This is the lower half of a slider that floats over granite and carries a sample to the nanometre. It joins face to face, without glue, to an upper plate that grows 0.5 ppm/K and ends 140 mm from the centre on three sides and 198 mm at the three corners between them. Nine magnet yokes hang below it on M4 bushes, 8 mm across and 12 mm long, in rows 120 mm from the centre at 0 and ±66.7 mm along each side. Air bearings 50 mm across stand 168 mm out at the corners. Their tops end 0.2 mm below this part, with screws 4.5 mm higher, and they are fitted from outside. Each hangs on a 10 mm stud that rises from its middle past both halves of the slider. A fixed post, 24 mm across, stands in the middle; the slider must meet it after 52 mm, with up to 0.7 kN on this half. Optical sensors read its side edges. Ten a year, used at 20 °C.

Joining without glue and holding size both call for the upper plate's own material, so this is quartz glass. It is cut from annealed plate, drilled with diamond tools, lapped to 14.9 mm and polished on the joint face. The side edges are polished for the sensors.

The outline follows the upper plate. The central bore is 2 x 52 + 24 = 128 mm, which puts the post's contact at 52 mm. Each corner has a notch 56 mm wide with a round end, 3 mm clear of the bearing all round. It goes right through to let the bearing's stud pass, it lets the bearing's screws rise into the plate's height, and it is open outward so that the bearing slides in.

The nine holes are 8.2 mm, which leaves 0.1 mm for glue round each bush. They go right through, since the upper plate closes them, and a through hole is easier to drill in glass than a blind one. The sole weighs about 2.2 kg.

CAD program (FreeCAD, mm):

```python
"""Slider sole."""

import FreeCAD as App
import Part
from FreeCAD import Vector
from math import cos, radians, sin

COS30 = cos(radians(30))
INSERT = {4: (8, 12, 8.5), 6: (12, 19, 13.5), 12: (20, 40, 24)}  # diameter, length, thread
GLUE = 0.1  # bond line
SIDE_ANGLES, CORNER_ANGLES = (-30, 90, 210), (-90, 30, 150)  # directions from the middle, in degrees from x
COIL_PITCH = 50
POLE_PITCH = COIL_PITCH / 1.5
YOKE = (40, 66, 5)  # three circuits to a motor; the yokes lie end to end and share the flux
BEARING_R = 168
SLIDER_SIDE, SLIDER_CORNER, NOTCH_W = 140, 198, 56
SLIDER_T = 14.9  # two polished 15 mm plates are silicate-bonded, with no glue line, into one slab
TRAVEL = 52
BUFFER_D = 24
SLIDER_BORE = 2 * TRAVEL + BUFFER_D


def polar(angle, x, y):
    """The point (x, y) turned about the origin."""
    a = radians(angle)
    return Vector(x * cos(a) - y * sin(a), x * sin(a) + y * cos(a), 0)


def clipped_triangle(side, corner):
    """Outline of the slider's family, by the distances of its sides and corners from the middle."""
    y = (side - corner / 2) / COS30
    return [polar(a, corner, s * y) for a in CORNER_ANGLES for s in (-1, 1)]


def notch(angle):
    """Round-ended notch, open at the slider's corner."""
    r = NOTCH_W / 2
    start, end = polar(angle, BEARING_R, -r), polar(angle, BEARING_R, r)
    arc = Part.Arc(start, polar(angle, BEARING_R - r, 0), end).toShape()
    sides = Part.makePolygon([
        end,
        polar(angle, BEARING_R + NOTCH_W, r),
        polar(angle, BEARING_R + NOTCH_W, -r),
        start,
    ])
    return Part.Face(Part.Wire([arc] + sides.Edges)).extrude(Vector(0, 0, SLIDER_T))


inserts = [polar(a, SLIDER_SIDE - YOKE[0] / 2, n * 2 * POLE_PITCH) for a in SIDE_ANGLES for n in (-1, 0, 1)]

outline = clipped_triangle(SLIDER_SIDE, SLIDER_CORNER)
slab = Part.Face(Part.makePolygon(outline + outline[:1])).extrude(Vector(0, 0, SLIDER_T))

cutters = [notch(a) for a in CORNER_ANGLES]
cutters.append(Part.makeCylinder(SLIDER_BORE / 2, SLIDER_T))
cutters += [Part.makeCylinder(INSERT[4][0] / 2 + GLUE, SLIDER_T, point) for point in inserts]

result = slab.cut(cutters).removeSplitter()
Part.show(result)
```
